- Takes the lift from the left carrying handle of a 45 kg robot into its chassis. Three a year.
- Datum: on the deck's top, midway between two upright rods; x forward, y outboard, z up.
- Rods end under the deck at x = ±57, y = 0, each with an M6 thread.
- The handle's plate reaches from x = -110 to 103 and from z = 4 to 44. It lies against a face at y = 15.5 and is held by M5 screws from outside at x = -95 and +88, z = 13.
- Behind that plate stand two 10.5 mm screw heads at x = -95 and +88, z = 29, and an 8 mm nut at x = 39, z = 28.
- Load: 221 N upward on the grip, at y = 58.
- Room: frame posts begin at y = -11.5; other screw heads on the deck begin at x = ±127.
- Hidden, dry.

An L of 3 mm 5052 does it: a foot on the deck under the two M6 screws, and a wall 44 mm high and 213 mm long behind the whole handle plate. Laser cutting and one bend need no tooling.

The lift bends the foot most at its screws: 221 N × 58 mm = 12.8 N m on (213 - 2 × 6.6) × 3²/6 = 300 mm³, or 43 MPa. The alloy yields at about 190 MPa, which leaves room for the peaks beside the two holes. The foot reaches 10 mm inboard of the screws, so that it bears on the deck there and stops short of the posts.

The M5 holes take clinch nuts, because nobody can hold a nut behind the wall once the body is closed. Holes of 12 and 10 mm clear the heads and the nut behind the plate, which can then lie flat. Holes close to the bend are drilled after bending, so that it can't distort them.

The part in OpenSCAD (millimetres):

```openscad
/*
Left handle bracket. The part's x and z are the brief's; its y = 0 is the robot's middle, 142 inboard of the brief's datum.

The heights below count from the floor, where the deck's top lies at 160.
*/

$fn = 96;

SIDES = [-1, 1];
THIN = 1.5;
PLATE = 3;
CLEAR = 6.6;  // M6
CLINCH_HOLE = 6.4;  // M5
DECK_TOP = 160;
WHEEL_X = 95;
ROD_Y = 142;
ROD_OFFSET = 38;
BODY_W = 324;
HANDLE_X = [-95, 88];
HANDLE_Z = 189;
HANDLE_END = 15;
HANDLE_SCREW_Z = 173;
HEAD_ROOM = 12;  // holes in the bracket for what stands behind the handle's plate
NUT_ROOM = 10;
SIDE_SCREW_Z = [188, 451];
BODY_IN = BODY_W / 2 - THIN;
POST_X = [-132, 39];

BEND = 4;  // inside radius
eps = 0.01;

y = BODY_IN - PLATE;  // the wall's outer face
x0 = HANDLE_X[0] - HANDLE_END;
x1 = HANDLE_X[1] + HANDLE_END;

function arc(centre, r, from, to, steps = $fn / 4) =
    [for (i = [0 : steps])
        let (a = from + (to - from) * i / steps)
        centre + r * [cos(a), sin(a)]];

// Section of the sheet with its square bend, drawn in y and height.
module bent() {
    top = HANDLE_Z + HANDLE_END - DECK_TOP;
    edge = ROD_Y - 10;
    centre = [y - PLATE - BEND, PLATE + BEND];
    polygon(concat(
        [[edge, 0]],
        arc(centre, BEND + PLATE, -90, 0),
        [[y, top], [y - PLATE, top]],
        arc(centre, BEND, 0, -90),
        [[edge, PLATE]]
    ));
}

// A hole through the upright wall, at a height above the floor.
module wall_hole(x, height, d) {
    translate([x, y + eps, height - DECK_TOP])
        rotate([90, 0, 0])
            cylinder(d = d, h = PLATE + 2 * eps);
}

// It stands on two guide rods and carries the handle's plate.
module handle_bracket() {
    difference() {
        translate([x0, 0, 0])
            rotate([90, 0, 90])
                linear_extrude(x1 - x0)
                    bent();

        for (k = SIDES)
            translate([k * (WHEEL_X - ROD_OFFSET), ROD_Y, -eps])
                cylinder(d = CLEAR, h = PLATE + 2 * eps);

        for (x = HANDLE_X) {
            wall_hole(x, HANDLE_SCREW_Z, CLINCH_HOLE);
            wall_hole(x, HANDLE_Z, HEAD_ROOM);
        }
        wall_hole(POST_X[1], SIDE_SCREW_Z[0], NUT_ROOM);
    }
}

handle_bracket();
```
